Robot arm links are joined by sockets, each held by six countersunk screws round its mouth. The screws need a cover that keeps out dust and cleaning water and that a technician can remove and refit without tools.

- Seat round the socket: 106 mm in diameter, 12 mm wide, with the screw heads just below its surface.
- One side of the seat ends at a shoulder of 108 mm, or 110 mm at the arm's foot, the other at the next link, 108 to 110 mm across.
- The cover has to be put on over a 110 mm housing before the joint is closed, and wait there.
- It turns with the link; nothing rubs on it.
- Indoors, people nearby, some oil-free cleaning agents.
- Quantity: 100 a year.

An endless elastic band does all this with no fastener: it rolls aside to free the screws and holds by its own stretch. I cut it from extruded EPDM sleeve, which withstands water and ageing and needs no mould of our own.

The band is 12 mm wide and fills the seat. Its bore is 104.5 mm, so on the 106 mm seat it is stretched by 1.4%. That keeps it tight without creeping. While it waits on the 110 mm housing the stretch is about 5%, which EPDM easily recovers from.

The wall is 2.25 mm thick. On the seat the band stands about 1.2 mm proud of the 108 mm shoulder, so a fingertip finds its edge. At the arm's foot, where the shoulder is 110 mm, it stands only about 0.2 mm proud; there two thumbs push up a fold in the band to lift it by. Both ends are plain cuts, and it fits either way round.

The model, in build123d:

```python
"""Large cover band."""

import math
from types import SimpleNamespace as Sizes
from build123d import *

LARGE = Sizes(name="Large", d=110, end=60, rim=4, branch=108, reach=71.9, blend=10, seat=12, socket=96, spigot_bore=84, radial=(4, 10), cap_rim=32, cap_top=61, cap_edge=14,
              gear_d=98, gear_top=-30, case_bore=76, gear_screw=(4, 30, 87, 16), output_screw=(5, 16, 56, 12), web=8, pilot=40, output_t=14, wave_d=58, wave_bore=22,
              stator=(76, 44, -26, -2), magnet_bore=26, shaft_bore=14, star_bore=17, bearing="6804", tube=12, chamber=98, plate=(2, 7), boss=38, bolt_circle=86,
              star=(60, 19, 2), star_root=36, hub=24, clutch_d=33, clutch_force=380, tube_bearing="6701", solenoid=(14, 29), brake_pad=37.5, encoder_d=34, board=(94, 28),
              clutch_spring=("nested wave spring of 5 turns of 0.5 strip with 3 waves", 4.5),  # its kind and free height
              cap_screw=50, window=(50, 13, 43), lead=(3, 33, 43, 62), motor_core=2.4, lead_hole=8, guard_r=38.5, cores=(2.5, 1.5),
              size=25, motor=1.47, torque=(110, 150), grams=dict(case=720, output=480, wave=170, stator=480, magnet=110))


def outline(*corners):
    """A flat face through the corners (x, y) or (x, y, radius)."""
    points, turns = [Vector(c[0], c[1]) for c in corners], []
    for k, (point, corner) in enumerate(zip(points, corners)):
        back, on = (points[k - 1] - point).normalized(), (points[(k + 1) % len(points)] - point).normalized()
        radius, half = corner[2] if len(corner) > 2 else 0, math.radians(back.get_angle(on)) / 2
        reach = radius / math.tan(half)
        turns.append((point + back * reach, point + (back + on).normalized() * (radius / math.sin(half) - radius), point + on * reach) if radius else (point,))
    edges = [Edge.make_three_point_arc(*turn) for turn in turns if len(turn) == 3]
    edges += [Edge.make_line(a[-1], b[0]) for a, b in zip(turns, turns[1:] + turns[:1]) if (a[-1] - b[0]).length > 1e-6]
    face = Face(Wire.combine(edges)[0])
    return face if face.normal_at().Z > 0 else -face


def turned(*profile, place=Location(), mode=Mode.ADD):
    """A body of revolution about z through the corners (diameter, z) or (diameter, z, chamfer)."""
    points, corners = [Vector(p[0] / 2, p[1]) for p in profile], []
    for k, (point, p) in enumerate(zip(points, profile)):
        neighbours = (points[k - 1], points[(k + 1) % len(points)])
        corners += [point + (other - point).normalized() * p[2] for other in neighbours] if len(p) > 2 else [point]
    revolve(place * (Plane.XZ * outline(*((c.X, c.Y) for c in corners))), Axis.Z.located(place), mode=mode)


def sleeve(outer, inner, z0, z1):
    turned((inner, z0), (outer, z0), (outer, z1), (inner, z1))


j = LARGE

with BuildPart() as band:
    sleeve(j.branch + 1, j.branch - 3.5, -j.seat, 0)

result = band.part
```
